A thin steel strip, 90 mm wide and 0.15 mm thick, seals the top of a linear axis. Please design the piece that holds one end of it down.

Datum: the strip's end line, at its middle, on the flat seat. The seat runs 6 mm forward under the strip and 6 mm behind its end. It has three M3 threads, 7 mm deep, 36 mm apart across the width and 2 mm behind the end line. The strip must stay free of holes.

The carriage passes just in front of the seat, so stay on it. A cover leaves 91.5 mm of width, and everything, screws included, must stay within 2.5 mm above the seat. Rollers and wipers drag on the strip with a few newtons. The air is dry and dusty. We need 1,000 a year.

Height decides this piece. The strip takes 0.15 mm and an ultra-low M3 head 0.8 mm, which leaves 1.55 mm of the 2.5. I use 1.5 mm stainless 304, laser-cut and tumbled, with no coating to wear.

The plate is 90 mm wide, like the strip, and 11 mm long, so it stays 0.5 mm inside the seat at front and back. Its corners have a 2 mm radius.

Three 3.4 mm holes stand 2 mm behind the strip's end. Their edges clear it by 0.3 mm, so the strip needs no holes. The plate works as a lever. It bears on the seat at its rear edge, 3.5 mm behind the screws, and on the strip's end, 2 mm in front of them. The strip therefore gets 3.5 / 5.5, nearly two thirds, of the screw force. That is ample for a few newtons of drag.

The part in build123d (millimetres):

```python
"""Strip clamp."""

from dataclasses import dataclass
from build123d import *

UP = (0, 0, 1)
HANGS = (Align.CENTER, Align.CENTER, Align.MAX)
PITCH = {3: 0.5, 4: 0.7, 5: 0.8, 6: 1}


@dataclass
class Holes:
    """Like holes in the face that looks along `way`. A blind thread's core goes three pitches deeper, or on as a passage."""
    way: tuple
    at: list
    d: float
    depth: float
    kind: str = "drill"  # or tap, ream
    blind: bool = False
    bore: tuple = (0, 0)  # counterbore: diameter, depth
    sink: float = 0
    passage: float = 0  # depth from the face


def row(count, step, middle=0):
    return [middle + (k - (count - 1) / 2) * step for k in range(count)]


def grid(*axes):
    xs, ys, zs = (a if isinstance(a, list) else [a] for a in axes)
    return [(x, y, z) for x in xs for y in ys for z in zs]


STRIP_W = 90
STRIP_CLAMP, STRIP_BOLT_Y = (11, 1.5), 2  # the screws stand behind the strip's end
STRIP_BOLTS = Holes(UP, grid(row(3, 36), STRIP_BOLT_Y, STRIP_CLAMP[1]), 3.4, STRIP_CLAMP[1])


def drill(*groups):
    for h in groups:
        with Locations(*[Plane(p, z_dir=h.way) for p in h.at]):
            Cylinder(h.d / 2, h.depth, align=HANGS, mode=Mode.SUBTRACT)
            if h.blind:
                core, more = {"tap": (h.d - PITCH.get(h.d, 0), 3 * PITCH.get(h.d, 0)), "ream": (h.d - 0.2, 1), "drill": (h.d, 0)}[h.kind]
                deep = h.passage or h.depth + more
                Cylinder(core / 2, deep, align=HANGS, mode=Mode.SUBTRACT)
                with Locations((0, 0, -deep)):
                    Cone(0, core / 2, 0.3 * core, align=HANGS, mode=Mode.SUBTRACT)
            if h.bore[0]:
                Cylinder(h.bore[0] / 2, h.bore[1], align=HANGS, mode=Mode.SUBTRACT)
            if h.sink:
                Cone(h.d / 2, h.sink - h.d / 2, h.sink - h.d, mode=Mode.SUBTRACT)


with BuildPart() as clamp:
    with BuildSketch():
        RectangleRounded(STRIP_W, STRIP_CLAMP[0], 2)
    extrude(amount=STRIP_CLAMP[1])
    drill(STRIP_BOLTS)

result = clamp.part
```
